- Job: lead the pressure of an oven's vent line to the vacuum gauge in its front panel.
- Start: the branch of a tee. The tube's stop is 12 mm from the tee's centre, along the branch.
- End: a connector behind the gauge, facing the rear. Its axis is parallel to the tee's run and crosses the branch's line at right angles, 75.2 mm from the tee's centre. The tube's stop there is 82 mm forward of the branch's line.
- Both fittings are brass compression fittings, with brass ferrules, for 6.35 mm tube and cover its last 12 mm, which must be straight and round.
- Vacuum inside, at times up to 1 bar of purge gas; hardly any flow. Room temperature, some solvent vapour.
- The fittings stay fixed, and the tube carries nothing but itself.
- 600 a year.

The two stops lie in one plane and the fittings face each other's lines at a right angle, so a single 90° bend joins them. From the tee the tube runs 63.2 mm to the corner, then 82 mm forward to the gauge.

A centreline radius of 24 mm is nearly four times the tube's diameter, easy to bend without flattening. It leaves straight ends of 39 and 58 mm. The fittings need 12 mm of each, so the nuts slide on and turn clear of the bend.

The tube is drawn in 304 stainless, 6.35 mm outside with a 0.9 mm wall. It resists the vapour, but the brass ferrules are softer than it and can't bite, so the joints may slip or leak. Before it is made, the material must change to soft annealed copper of the same size, which brass ferrules grip and which stands the vapour about as well as the brass fittings do. The 4.55 mm bore is ample, as only the gauge's own small volume has to fill and empty. It is cut to length, bent once and deburred.

CAD program (OpenSCAD, mm):

```openscad
/* Gauge tube. x runs forward and y along the tee's branch; the tee's centre is at [-100, 0]. */

$fn = 192;

eps = 0.01;

G14_LENGTH = 12;  // ISO 228 G1/4, studs and ports to ISO 1179
BASE_X = 40;
CONTROL_Z = 83;
GAUGE_AT = [121, CONTROL_Z];
GAUGE_DEPTH = 24;
VALVE_Y = 184;
VENT_AT = [VALVE_Y, 124];
VENT_TUBE = 6.35;
VENT_WALL = 0.9;
FITTING_L = 24;
SOCKET = 12;
SEAT = FITTING_L - SOCKET;  // from a fitting's shoulder or middle to the end of its tube
TUBE_R = 24;
TEE_X = -100;
GAUGE_STEM_X = BASE_X - GAUGE_DEPTH - 10;
GAUGE_TUBE = [
    [TEE_X, SEAT],
    [TEE_X, norm(VENT_AT - GAUGE_AT)],
    [GAUGE_STEM_X - G14_LENGTH - SEAT, norm(VENT_AT - GAUGE_AT)]
];

// Round bar along the tube's path, lengthened by extra at both ends
module run(r, extra = 0) {
    start = GAUGE_TUBE[0];
    corner = GAUGE_TUBE[1];
    end = GAUGE_TUBE[2];
    centre = corner + [TUBE_R, -TUBE_R];

    translate([start.x, start.y - extra, 0])
        rotate([-90, 0, 0])
            cylinder(h = centre.y - start.y + extra + eps, r = r);

    translate([centre.x, centre.y, 0])
        rotate([0, 0, 90])
            rotate_extrude(angle = 90)
                translate([TUBE_R, 0])
                    circle(r);

    translate([centre.x - eps, end.y, 0])
        rotate([0, 90, 0])
            cylinder(h = end.x - centre.x + extra + eps, r = r);
}

difference() {
    run(VENT_TUBE / 2);
    run(VENT_TUBE / 2 - VENT_WALL, extra = 1);
}
```
